- Closes a folding drone arm from below and gives the craft its ground contact at that corner.
- 200,000 a year.
- Datum: hinge axis x 0, motor axis x 46.5, z up from the ground.
- Arm: a beam 12 mm wide and a cup 23.6 mm across, open below. The rim is at z 26.9 up to x 24, then slopes to z 24.5 at x 36 and stays there. Inside, the channel is 9.3 mm wide and the room under the motor 21 mm across, with its ceiling at z 28.3.
- Bosses with pilots for 1.7 mm screws end at z 28.4, at x 13.5 and 32.
- The arm's barrel, 8.4 mm in radius about the hinge, reaches down to z 25.7. A fixed lug of 8.65 mm radius lies under it, with its top at z 25.5.
- A light with a 2.94 mm stem looks down at x 20.2.
- The motor's cooling air must get out.
- A rubber pad 5 mm across and 1 mm thick touches the ground near x 49.
- Landing: 13 N on this one foot, upward or sideways.

An upward landing load presses the cover onto the arm's rim, so it needs no help from the screws. A sideways one is harder: 13 N at the ground gives about 320 N mm at the foot's root. There the foot is a hollow square of 12.4 mm with 1.5 mm walls, and the stress stays under 3 MPa. It tapers to 8.4 mm at the pad.

The weak place is the cover's neck, between the cup and the outer screw. A knock toward the hinge tips the cup's end away from the rim, so the whole 320 N mm passes through the neck to the screw at x 32. At x 35 the plate, 12.2 × 1.2 mm, and the skirt's two walls of 1.1 × 3 mm aren't enough by themselves. Their second moment is about 26 mm⁴ and the walls' edges lie 2.9 mm from the neutral axis, which gives 36 MPa. ABS yields near 40 MPa, so they would have only a tenth in hand, too little for a load that returns with each hard landing. Two ribs 1.1 mm thick therefore stand between them at y ±1.7, from the outer tunnel to x 38.3, just short of the air slot, and as high as the skirt. They bring the stress at x 35 down to about 20 MPa. The highest is then at x 42, between the air slot and the foot, where the plate is 21.5 mm wide and the skirt's two walls measure 1.2 × 3.2 mm: about 27 MPa, which leaves a third in hand.

Foot and cover are one ABS moulding. The plate is 1.2 mm thick, follows the sloping rim and sits 0.15 mm inside the arm's outline. A keyhole-shaped skirt, about 1.1 mm thick, rises into the channel and the round room with 0.15 to 0.2 mm of play. It locates the cover and passes a sideways knock into the arm.

Two tunnels take sunk screws. The plate stops 9 mm from the hinge axis to clear the arm's barrel, and its underside there, at z 25.7, passes 0.2 mm above the lug. A 3.15 mm hole takes the light, and a slot of 2.4 × 5.2 mm lets the air out.

CAD program (build123d, mm):

```python
"""Arm cover."""

from math import copysign, radians, tan
from build123d import *

WALL = 1.2
DRAFT = 1
PLAY = 0.2
CLEAR = 1.9
HEAD_ROOM = 3.5
TUNNEL = 5.6
INSIDE_R, ROOT_R = WALL / 2, WALL / 4  # inside corners between walls, and at the roots of ribs and bosses
LAMP_STEM = 3
BARREL_R = 8.5
FORK_LOW = 25.5
ARM_LONG = 46.5
ARM_LOW = FORK_LOW + PLAY
BEAM_HALF = 6
CUP_R = 11.8
CUP_LOW = 24.5
MOTOR_SEAT = 29.5
RAMP = (24, 36)  # the arm deepens between these places
COVER_SCREWS = (13.5, 32)
COVER_SEAT = 27.4
SKIRT = 1.1
ARM_LIGHT = 19.6
FOOT_AT, FOOT_TIP, FOOT_ROOT, PAD = ARM_LONG + 2.5, 4.2, 6.2, 1


def lean(height, angle=DRAFT):
    return abs(height) * tan(radians(angle))


def cut(*tools):
    add(list(tools), mode=Mode.SUBTRACT)


def block(x0, x1, y0, y1, z0, z1):
    return Solid.make_box(abs(x1 - x0), abs(y1 - y0), abs(z1 - z0), Plane((min(x0, x1), min(y0, y1), min(z0, z1))))


def peg(x, y, d, root, tip, draft=0.6):
    """A boss or a core pin along z: d across at its tip, wider toward its root."""
    foot = Plane((x, y, root), x_dir=(1, 0, 0), z_dir=(0, 0, tip - root))
    high = abs(tip - root)
    return Solid.make_cone(d / 2 + lean(high, draft), d / 2, high, foot) if draft else Solid.make_cylinder(d / 2, high, foot)


def rib(x0, x1, y0, y1, root, tip, draft=DRAFT):
    """A drafted block with these sizes at its tip."""
    (x0, x1), (y0, y1) = sorted((x0, x1)), sorted((y0, y1))
    rings = [[(x0 - g, y0 - g, z), (x1 + g, y0 - g, z), (x1 + g, y1 + g, z), (x0 - g, y1 + g, z)] for z, g in ((root, lean(tip - root, draft)), (tip, 0))]
    return Solid.make_loft([Wire.make_polygon(ring) for ring in rings], ruled=True)


def slab(points, way):
    return Solid.extrude(Face(Wire.make_polygon(points)), way)


def oblong(z, half, y0, y1, r):
    ring = Wire.make_rect(2 * half, y1 - y0)
    return Pos(0, (y0 + y1) / 2, z) * ring.fillet_2d(r, ring.vertices())


def tub(rows, inset=0, ends=(0, 0)):
    """A body through rounded rectangles; ends moves its first and last face along z."""
    lifts = [ends[0], *[0] * (len(rows) - 2), ends[1]]
    return Solid.make_loft([oblong(z + up, half - inset, y0 + inset, y1 - inset, max(r - inset, 0.4)) for (z, half, y0, y1, r), up in zip(rows, lifts)], ruled=True)


def eased(room, *heights, r=INSIDE_R):
    """A hollow with its edges at those heights rounded, so that it leaves no sharp inside corner."""
    return room.fillet(r, [edge for edge in room.edges() if any(abs(edge.position_at(0.5).Z - z) < 0.01 for z in heights)])


def rooted(upright, z, r=ROOT_R):
    """A rib or a boss with a radius all round where it leaves a level wall at that height."""
    wall = block(-200, 200, -200, 200, z, z + copysign(WALL, z - upright.center().Z))
    both = upright + wall
    return both.fillet(r, [edge for edge in both.edges() if edge.length < 200 and abs(edge.position_at(0.5).Z - z) < 0.01]) - wall


def arm_plan(inset=0):
    with BuildSketch() as plan:
        Circle(BARREL_R - inset)
        with Locations((ARM_LONG / 2, 0)):
            Rectangle(ARM_LONG, 2 * (BEAM_HALF - inset))
        with Locations((ARM_LONG, 0)):
            Circle(CUP_R - inset)
        fillet(plan.vertices().filter_by_position(Axis.X, ARM_LONG - CUP_R - 1, ARM_LONG - 1), 7 + inset)
    return plan.sketch


def under_arm(drop=0):
    """All that lies under the arm's rim."""
    rim = ARM_LOW + WALL
    line = [(-25, rim), (RAMP[0], rim), (RAMP[1], CUP_LOW), (90, CUP_LOW)]
    return slab([(x, -30, z - drop) for x, z in line] + [(90, -30, -20), (-25, -30, -20)], (0, 60, 0))


def foot(inset=0):
    rows = [(z, half, -half, half, 2.2) for z, half in ((PAD, FOOT_TIP), (CUP_LOW - 0.6, FOOT_ROOT))]
    return Pos(FOOT_AT, 0, 0) * tub(rows, inset, (inset, inset))


def foot_panel():
    """The shallow panel in a face of the foot, open toward the sole."""
    face = lambda z: FOOT_TIP + (FOOT_ROOT - FOOT_TIP) * (z - PAD) / (CUP_LOW - 0.6 - PAD) - 0.35
    return Solid.make_loft([Wire.make_polygon([(face(z), -w, z), (9, -w, z), (9, w, z), (face(z), w, z)]) for z, w in ((0, 2), (CUP_LOW - 3, 1.7))], ruled=True)


def skirt(inset, root, tip):
    """A keyhole that follows the beam's channel and the room under the motor."""
    half = BEAM_HALF - WALL - 0.3 - inset
    return rib(RAMP[0] - inset, ARM_LONG, -half, half, root, tip, 0.6) + peg(ARM_LONG, 0, 2 * (CUP_R - WALL - 0.25 - inset), root, tip)


def round_about(count, shape):
    return [Rot(0, 0, 360 * k / count) * shape for k in range(count)]


with BuildPart() as cover:
    extrude(Pos(0, 0, CUP_LOW - WALL) * arm_plan(0.15), ARM_LOW + 2 * WALL - CUP_LOW)
    add(under_arm(), mode=Mode.INTERSECT)
    # Screw tunnels, and a skirt that locates the cover and carries a knock on the foot to the screw
    low, top = CUP_LOW - WALL / 2, MOTOR_SEAT - WALL - INSIDE_R
    add(rooted(skirt(0, low, top) - skirt(SKIRT, top, low), CUP_LOW))
    add([peg(x, 0, TUNNEL, CUP_LOW - WALL, COVER_SEAT + 1) for x in COVER_SCREWS])
    add(rib(COVER_SCREWS[1] - 1.5, COVER_SCREWS[1] + 1.5, -4, 4, low, top - 0.1))
    # Two ribs stiffen the neck between the outer tunnel and the air slot
    add([rib(COVER_SCREWS[1], ARM_LONG - 8.2, s * (1.7 - SKIRT / 2), s * (1.7 + SKIRT / 2), low, top, 0.6) for s in (1, -1)])
    cut(under_arm(WALL), peg(0, 0, 2 * BARREL_R + 1, 20, 30, 0))
    add(foot())
    cut(eased(foot(WALL + 0.2), PAD + WALL + 0.2))
    cut(*[Pos(FOOT_AT, 0, 0) * panel for panel in round_about(4, foot_panel())])
    # The way out for the motor's air, screw holes and the light's window
    cut(block(ARM_LONG - 8, ARM_LONG - 5.6, -2.6, 2.6, CUP_LOW - WALL, CUP_LOW))
    cut(*[peg(x, 0, HEAD_ROOM, CUP_LOW - 2, COVER_SEAT) for x in COVER_SCREWS])
    cut(*[peg(x, 0, CLEAR, COVER_SEAT, COVER_SEAT + 1, 0) for x in COVER_SCREWS], peg(ARM_LIGHT + 0.6, 0, LAMP_STEM + 0.15, ARM_LOW - 1, ARM_LOW + 2, 0))

result = cover.part
```
